By turning this screw with a crank, the operator sets the cutting depth of a milling head. It carries the 36 kg spindle unit, about 350 N, and must hold its height when released. One turn should give 4 mm.

Datum: underside of the spindle unit's plate, positive up. The plate is 15 mm thick. Thrust bearings 51100 (10 × 24 × 9) sit at 0 to 9, in a recess, and at 15 to 24, on top. An M10 self-locking nut, 11.4 mm high, takes up the play above them. Beside the screw, 20 mm from its axis, the unit's belt housing rises to 88 mm.

The screw runs in a fixed bronze nut, 34 mm long with a Tr16 × 4 thread. The nut's top is 5 mm below the datum with the unit fully down, and 155 mm below it with the unit fully up. At least 16 mm of thread must always engage.

Chips and oil reach the thread. Quantity: 40 a year.

Holding without a brake decides the thread. Tr16 × 4 climbs at atan(4 / (π × 14)) = 5.2°, shallow enough to lock itself against a bronze nut.

The 16 mm part reaches 175 mm below the plate. With the unit fully up, 20 mm of thread are still in the nut, or five turns. The pressure there is 350 N / (π × 14 × 2 × 5) = 0.8 MPa, so wear should be slow. A 6 mm groove ends the thread below the shoulder and gives the tool its run-out.

At the datum, the screw steps down to 10 mm. The shoulder bears on the lower thrust bearing. The M10 thread starts 3 mm below the top of the upper one, so the nut can always clamp down on it. The last 24 mm are turned to 8 mm and milled to a 6 mm square for the crank. An 8 mm square on the 10 mm shank would keep corners at 10 mm diameter, and the nut, 8.4 mm inside its thread, couldn't pass over them. At 8 mm, the corners clear it by 0.2 mm all round. The screw ends at 65 mm, so the crank needs a socket long enough to carry its arm over the belt housing.

Pre-hardened 42CrMo4 bar resists wear without heat treatment after threading, which could bend so slender a part. It is cut between collet and centre.

The part in CadQuery (millimetres):

```python
"""Depth screw. z points up; the brief's datum, the underside of the plate, is at z = 213 (PLATE_Z)."""

import math
import cadquery as cq

LEAD_IN = 0.5
PLATE_Z = 213
DEPTH_D = 16
DEPTH_LEAD = 4
DEPTH_ROOT = 11.5
DEPTH_TIP = 1.35
DEPTH_ANGLE = 30
DEPTH_LOW, DEPTH_HIGH, DEPTH_TOP, DEPTH_SHANK, DEPTH_SQUARE, DEPTH_SQUARE_L = 38, 204, 278, 10, 6, 24
DEPTH_END = 8  # the M10 nut, 8.4 inside its thread, passes over this end
DEPTH_STEPS = [(DEPTH_D, PLATE_Z), (DEPTH_SHANK, DEPTH_TOP - DEPTH_SQUARE_L), (DEPTH_END, DEPTH_TOP)]
DEPTH_GROOVES = [(DEPTH_ROOT - 0.5, DEPTH_HIGH, 6)]


def stepped(start, steps, edge=LEAD_IN):
    """A shaft from (diameter, end) steps that get thinner upward, with a chamfer on each standing corner."""
    shaft = None
    for d, end in steps:
        step = (
            cq.Workplane("XY", origin=(0, 0, start))
            .circle(d / 2)
            .extrude(end - start)
            .faces(">Z")
            .edges()
            .chamfer(edge)
        )
        shaft = shaft.union(step) if shaft else step.faces("<Z").edges().chamfer(edge)
        start = end
    return shaft


def thread_turn(root, crest, tip, angle, lead):
    """One turn of a right-hand groove that starts on +x at z = 0; crest is the diameter that it is cut into."""
    mouth = crest / 2 + 0.2
    flare = (mouth - root / 2) * math.tan(math.radians(angle / 2))
    return (
        cq.Workplane("XZ")
        .polyline([(root / 2, -tip / 2), (mouth, -tip / 2 - flare), (mouth, tip / 2 + flare), (root / 2, tip / 2)])
        .close()
        .sweep(cq.Wire.makeHelix(lead, lead, root / 2), isFrenet=True)
    )


screw = stepped(DEPTH_LOW, DEPTH_STEPS)
for d, start, width in DEPTH_GROOVES:
    screw = screw.cut(cq.Workplane("XY", origin=(0, 0, start)).circle(DEPTH_D).circle(d / 2).extrude(width))

groove = thread_turn(DEPTH_ROOT, DEPTH_D, DEPTH_TIP, DEPTH_ANGLE, DEPTH_LEAD).rotate((0, 0, 0), (0, 0, 1), 90)
for k in range(-1, math.ceil((DEPTH_HIGH - DEPTH_LOW) / DEPTH_LEAD)):
    screw = screw.cut(groove.translate((0, 0, DEPTH_LOW + (k + 0.25) * DEPTH_LEAD)))

# square for the crank
screw = screw.cut(
    cq.Workplane("XY", origin=(0, 0, DEPTH_TOP))
    .circle(DEPTH_D)
    .rect(DEPTH_SQUARE, DEPTH_SQUARE)
    .extrude(-DEPTH_SQUARE_L)
)

result = screw
```
